In a small outrunner motor, this is the fixed part that joins bearings and stator to a drone's arm. Heights are from the arm's top face, on the motor's axis.

1. Four M3 screws on a 19 mm circle come up through the arm and reach 4 mm above it.
2. Two 5 x 11 x 5 mm bearings sit at 2 to 7 mm and 13.5 to 18.5 mm. Their inner rings slide on the shaft.
3. The stator core has a 13 mm bore and stands from 7.5 to 17.5 mm. Its windings hang 2 mm lower, outside a radius of 7.7 mm.
4. Three leads leave sideways, midway between two screws.
5. The propeller pulls up with 35 N through the lower bearing; landings push down through the upper one. Torque peaks at 0.58 N m, speed at 14,500 rpm.
6. The stator heats the part, and the bearings must not creep.

Make 8,000 a year.

Bearings and stator must share one axis, so this is a turned part, with its feet milled and tapped afterwards. The tube wall between bearing and stator is only 1 mm and the threads are 4 mm long, which is why I use 7075-T6 aluminium.

Each bearing seat is 10.985 mm for an 11 mm ring, and retaining compound holds the ring when the tube is hot. Between the seats the bore narrows to 9.5 mm. That shoulder takes thrust from the lower bearing and landing loads from the upper one.

Outside, a 14.6 mm collar ends at 7.5 mm and sets the stator's height. The core is bonded to the tube above it.

Four feet, 4 mm thick, use the full reach of the screws. Peak torque puts 0.58 / (4 x 0.0095) = 15 N on each. The gaps between the feet let the leads out below the windings.

The model, in OpenSCAD:

```openscad
// Motor base. A bearing tube on four tapped feet; the leads leave between two of them, toward +x.

$fn = 96;
eps = 0.01;

MOTOR_PCD = 19;
GLUE = 0.04;
STATOR_Z = 7.5;
TUBE_D = 13;
BEARING_SEAT = 10.985;
BEARING_W = 5;
BEARING_Z = [2, 13.5];
TUBE_TOP = BEARING_Z[1] + BEARING_W;
FOOT_T = 4;
FOOT_R = 3;
BASE_HUB_D = 16;
SHOULDER_D = 14.6;
BASE_BORE = 9.5;
FOOT_FILLET = 2.2;
MOTOR_HOLE_R = 1.5;

LEAD_IN = 0.3;

seat = BEARING_SEAT / 2;
tube = TUBE_D / 2 - GLUE / 2;
bore = BASE_BORE / 2;

module motor_holes() {
    for (k = [0:3])
        rotate(45 + 90 * k) translate([MOTOR_PCD / 2, 0]) children();
}

module feet() {
    difference() {
        // fillets where the feet meet the hub
        offset(r = -FOOT_FILLET) offset(delta = FOOT_FILLET) {
            circle(d = BASE_HUB_D);
            for (angle = [45, 135])
                rotate(angle) hull()
                    for (x = [-1, 1])
                        translate([x * MOTOR_PCD / 2, 0]) circle(FOOT_R);
        }
        motor_holes() circle(MOTOR_HOLE_R);
    }
}

module bearing_tube() {
    rotate_extrude()
        polygon([
            [0, 0], [SHOULDER_D / 2, 0], [SHOULDER_D / 2, STATOR_Z],
            [tube, STATOR_Z], [tube, TUBE_TOP - LEAD_IN],
            [tube - LEAD_IN, TUBE_TOP], [0, TUBE_TOP]
        ]);
}

// Both bearing seats with their lead-ins, and the bore between them
module bearing_bore() {
    rotate_extrude()
        polygon([
            [0, -eps], [seat + LEAD_IN, -eps], [seat + LEAD_IN, 0], [seat, LEAD_IN],
            [seat, BEARING_Z[0] + BEARING_W], [bore, BEARING_Z[0] + BEARING_W],
            [bore, BEARING_Z[1]], [seat, BEARING_Z[1]],
            [seat, TUBE_TOP - LEAD_IN], [seat + LEAD_IN, TUBE_TOP],
            [seat + LEAD_IN, TUBE_TOP + eps], [0, TUBE_TOP + eps]
        ]);
}

difference() {
    union() {
        linear_extrude(FOOT_T) feet();
        bearing_tube();
    }
    bearing_bore();
}
```
